Corner post of a machine guard with a sliding gate outside it. Datum: the post's foot, on the fence's centre plane.

- Three 40 mm slotted rails butt against the post's back, with their axes 20, 2,028 and 2,068 mm up. Their cores are tapped M8.
- An 8 mm pane between the lower two rails needs a slot in the post.
- The gate's guide shaft, 25 mm with a tapped M8 end, butts on too, 40 mm outside the fence plane and 1,030 mm up.
- A tie bar to the machine table meets the inner face 892.5 mm up, also tapped M8.
- The levelling foot's M8 stud stands 40 mm outside the fence plane. The foot's angle, anchored to the floor, is clamped in the slot of the post's outer face by two hammer bolts, 12 and 98 mm up.
- People lean on the fence. 20 a year.

Rails and gate shaft lie in two planes 40 mm apart. An 80 x 40 mm slotted profile has a core in each, so one post serves both, and its slot takes the pane. A 40 mm post would need a bracket for the shaft.

The post is cut to 2,088 mm, flush with the top rail. The profile arrives extruded in 6063, so only sawing, drilling and tapping remain.

Rails, shaft and tie bar bring tapped ends, so the post has cross holes: 9 mm, with a 14 mm counterbore to the slot's floor, 12.25 mm deep. An M8 x 50 screw then reaches 22 mm into each rail. The tie's screw comes from the outer face. Its counterbore is 52 mm deep, through the outer cell, so the same screw reaches the tie.

The cores are tapped M8, 30 mm deep at both ends, and the outer one takes the foot. The stud only levels and carries the post: when people lean on the fence, the angle in the outer slot takes the bending at the foot.

The model, in build123d:

```python
"""Front fence post."""

from functools import cache
from build123d import *

RIGHT = (1, 0, 0)
LEFT = (-1, 0, 0)
BACK = (0, 1, 0)
UP = (0, 0, 1)
DOWN = (0, 0, -1)
FLOOR = Location()
CLEAR = {3: 3.4, 4: 4.5, 5: 5.5, 6: 6.6, 8: 9, 10: 11, 12: 13.5, 16: 17.5}  # clearance holes


def grid(xs, ys, zs):
    """Every combination of the coordinates; each is one number or several."""
    xs, ys, zs = [(v,) if isinstance(v, (int, float)) else v for v in (xs, ys, zs)]
    return [(x, y, z) for x in xs for y in ys for z in zs]


def facing(point, way):
    """A place whose z points along way; its y points up where it can."""
    across = Vector(UP).cross(Vector(way))
    return Plane(point, x_dir=across if across.length > 0.01 else RIGHT, z_dir=way).location


def spots(frame, points, way=UP):
    return [frame * facing(p, way) for p in (points if isinstance(points, list) else [points])]


def boss(d, points, way, length, mode=Mode.ADD):
    with Locations(*spots(FLOOR, points, way)):
        Cylinder(d / 2, length, align=(Align.CENTER, Align.CENTER, Align.MIN), mode=mode)


def drill(d, points, way, depth):
    boss(d, points, way, depth, Mode.SUBTRACT)


TABLE_TOP = 940
PROFILE = 40
SLOT_DEPTH = 12.25
SLOT_COUNTERBORE = 14
GUARD_UNDER, GUARD_TOP = 60, 2148
GUARD_HEIGHT = GUARD_TOP - GUARD_UNDER
RAIL_LEVELS = (20, GUARD_HEIGHT - 60, GUARD_HEIGHT - 20)  # cores of the rails, from a post's foot
GATE_SHAFT_Z = 1090


def profile(length, cells=1):
    """Along z; a second cell lies toward +x. The cores are tapped M8 at both ends."""
    slot = [(20, 4.1), (15.5, 4.1), (15.5, 10), (13, 10), (PROFILE / 2 - SLOT_DEPTH, 4.75)]
    cores = grid([PROFILE * k for k in range(cells)], 0, 0)
    mouths = [Pos(core) * Rot(0, 0, turn) for core in cores for turn in (90, 270)] + [Rot(0, 0, 180), Pos(cores[-1])]
    with BuildSketch() as section:
        with Locations((PROFILE * (cells - 1) / 2, 0)):
            RectangleRounded(PROFILE * cells, PROFILE, 3)
            if cells > 1:
                RectangleRounded(14, 32, 2, mode=Mode.SUBTRACT)
        with Locations(*mouths):
            Polygon(*slot, *[(x, -y) for x, y in reversed(slot)], align=None, mode=Mode.SUBTRACT)
        with Locations(*cores):
            Circle(3.4, mode=Mode.SUBTRACT)
    extrude(section.sketch, length)
    drill(8, cores, UP, 30)
    drill(8, [(x, 0, length) for x, _, _ in cores], DOWN, 30)


def cross_holes(points, way=BACK):
    """For screws whose heads lie on a slot's floor."""
    drill(CLEAR[8], points, way, PROFILE)
    drill(SLOT_COUNTERBORE, points, way, SLOT_DEPTH)


@cache
def make_front_fence_post():
    with BuildPart() as piece:
        profile(GUARD_HEIGHT, 2)
        cross_holes(grid(0, -PROFILE / 2, RAIL_LEVELS) + [(PROFILE, -PROFILE / 2, GATE_SHAFT_Z - GUARD_UNDER)])
        drill(SLOT_COUNTERBORE, (1.5 * PROFILE, 0, TABLE_TOP + 12.5 - GUARD_UNDER), LEFT, PROFILE + SLOT_DEPTH)
        drill(CLEAR[8], (PROFILE / 2, 0, TABLE_TOP + 12.5 - GUARD_UNDER), LEFT, PROFILE)
    return piece.part


result = make_front_fence_post()
```
